- Lifts a quarter of a 42 g toy quadcopter: 0.10 N in hover, about 0.19 N at 33,700 rpm. It turns clockwise seen from above.
- Datum: motor's top face, z = 0, on the shaft axis.
- Shaft: plain, 1.0 mm across, tip at z +5.0. Torque up to 0.9 mN·m.
- Motor cap below: 8.8 mm across, top at z +1.0.
- Arm below, beyond 14 mm radius: top at z -0.3, with one raised 0.8 mm dot. Arms for the opposite hand carry two dots.
- Foam wall all round at 23.5 mm radius.
- A parent changes it without tools and must not mix up the hands.
- It hits walls and furniture.
- 400,000 a year.

Two blades and a hub in one PP moulding survive knocks that would chip a stiffer plastic. The 21 mm radius leaves 2.5 mm to the foam wall.

The blades have a 30 mm pitch. Inside about 7 mm radius that pitch would make them too steep, so the angle is held at 35°. They are widest, 6.8 mm, at 12 mm radius. Square to its slope, each blade is about 0.9 mm thick from hub to tip, with 0.45 mm at the edges near the hub and 0.54 mm at the tip so that the mould fills. The program sets these thicknesses upright, where they measure 1.1 to 0.9 mm and 0.55 mm.

There is no screw. The bore is 0.95 ±0.03 mm and grips the shaft over 2 mm, so even the widest bore still grips by 0.02 mm. A wider guide below leads the shaft in. The shaft's tip stops on a step, which holds the hub 0.7 mm above the cap, and a 0.6 mm vent lets the air out.

One pip on each blade matches the one dot on the arm.

CAD program (build123d, mm):

```python
"""Propeller A. Turns clockwise: nose and tail.

Here z = 0 is the floor under the craft; the brief's datum, the motor's top face, is at MOTOR_TOP, z = 22.3.
"""

import math
from build123d import *

HAND_PIPS, PIP_D, PIP_PITCH, PIP_H = {-1: 1, 1: 2}, 0.8, 1.5, 0.4  # by way of turning: a propeller belongs on the arm with as many pips as its blade
DRAFT = 1
MOTOR_L = 16.5
MOTOR_Z = 5.8
SHAFT_D = 1
SHAFT_PROUD = 5
MOTOR_TOP = MOTOR_Z + MOTOR_L
PROP_Z, HUB_R, HUB_Z, PROP_PITCH = 25.6, 2.1, (24, 28.5), 30
PROP_PRESS = 0.05
PROP_GRIP = 2
HUB_VENT, BLADE_PIP = 0.6, 4.2
BLADE = [(1.2, 2.4), (2.6, 3), (4.2, 4.3), (6, 5.4), (9, 6.5), (12, 6.8), (15, 6.4), (17.5, 5.4), (19.3, 4.1), (20.4, 2.7), (21, 1.2)]  # radius, width in plan
BLADE_ROOT_ANGLE = 35
BLADE_T, BLADE_LAND = (1.15, 0.9), 0.55  # thick enough to fill


def slope(degrees):
    return math.tan(math.radians(degrees))


def rounded_outline(corners):
    """A face through (u, v, corner radius)."""
    with BuildSketch(mode=Mode.PRIVATE) as outline:
        Polygon(*[c[:2] for c in corners], align=None)
        for u, v, r in corners:
            if r:
                fillet(outline.vertices().sort_by_distance((u, v, 0))[0], r)
    face = outline.sketch_local.face()
    return face if face.normal_at().Z > 0 else -face


def peg(d, z0, z1, at=(0, 0), draft=DRAFT):
    """A round post or core pin that is d across at z0 and narrows toward z1."""
    return Solid.make_cone(d / 2, d / 2 - abs(z1 - z0) * slope(draft), abs(z1 - z0), Plane((*at, z0), z_dir=(0, 0, z1 - z0)))


def turned(profile):
    """A solid of revolution about z from (radius, z) corners."""
    with BuildPart(mode=Mode.PRIVATE) as part:
        with BuildSketch(Plane.XZ):
            Polygon(*profile, align=None)
        revolve(axis=Axis.Z)
    return part.part


def blade_rise(r):
    """How steeply the chord climbs toward the leading edge at that radius."""
    return min(PROP_PITCH / (2 * math.pi * r), slope(BLADE_ROOT_ANGLE))


def blade_section(r, width, hand):
    """A flat-bottomed aerofoil with a land at each edge; the higher edge leads."""
    thick = BLADE_T[0] + (BLADE_T[1] - BLADE_T[0]) * r / BLADE[-1][0]
    camber = (thick - BLADE_LAND) * min(width / 2, 1)

    def point(share, above):
        return Vector(r, hand * share * width, PROP_Z + share * width * blade_rise(r) + above)
    lead, trail = ([point(share, s * BLADE_LAND / 2) for s in (-1, 1)] for share in (0.5, -0.5))
    back = Edge.make_spline([lead[1], point(0.12, BLADE_LAND / 2 + camber), trail[1]], parameters=[0, 0.45, 1])
    return Wire([Edge.make_line(*lead), back, Edge.make_line(trail[1], trail[0]), Edge.make_line(trail[0], lead[0])])


def hub_bore(beyond=0.0):
    """A free guide leads the shaft into the grip; its end stops on the step under the vent, which keeps the hub clear of the cap."""
    r, free, step, (bottom, top) = (SHAFT_D - PROP_PRESS) / 2, SHAFT_D / 2 + 0.05, MOTOR_TOP + SHAFT_PROUD, HUB_Z
    return turned([(0, bottom), (free + 0.25, bottom), (free, bottom + 0.4), (free, step - PROP_GRIP - 0.2), (r, step - PROP_GRIP), (r, step),
                   (HUB_VENT / 2, step), (HUB_VENT / 2, top + beyond), (0, top + beyond)])


hand = -1

blade = Solid.make_loft([blade_section(r, width, hand) for r, width in BLADE])
bottom, top = HUB_Z
bore = hub_bore()
pips = [peg(PIP_D, PROP_Z + PIP_H, PROP_Z + BLADE_T[1] + PIP_H, (s * (BLADE_PIP + k * PIP_PITCH), 0)) for k in range(HAND_PIPS[hand]) for s in (1, -1)]
with BuildPart() as prop:
    with BuildSketch(Plane.XZ):
        add(rounded_outline([(0, bottom, 0), (HUB_R - 0.15, bottom, 0), (HUB_R, bottom + 1, 0), (HUB_R, top - 1.4, 0), (HUB_R - 0.25, top, 0.7), (0, top, 0)]))
    revolve(axis=Axis.Z)
    add([blade, blade.rotate(Axis.Z, 180)])
    add(pips)
    add(bore, mode=Mode.SUBTRACT)

result = prop.part
```
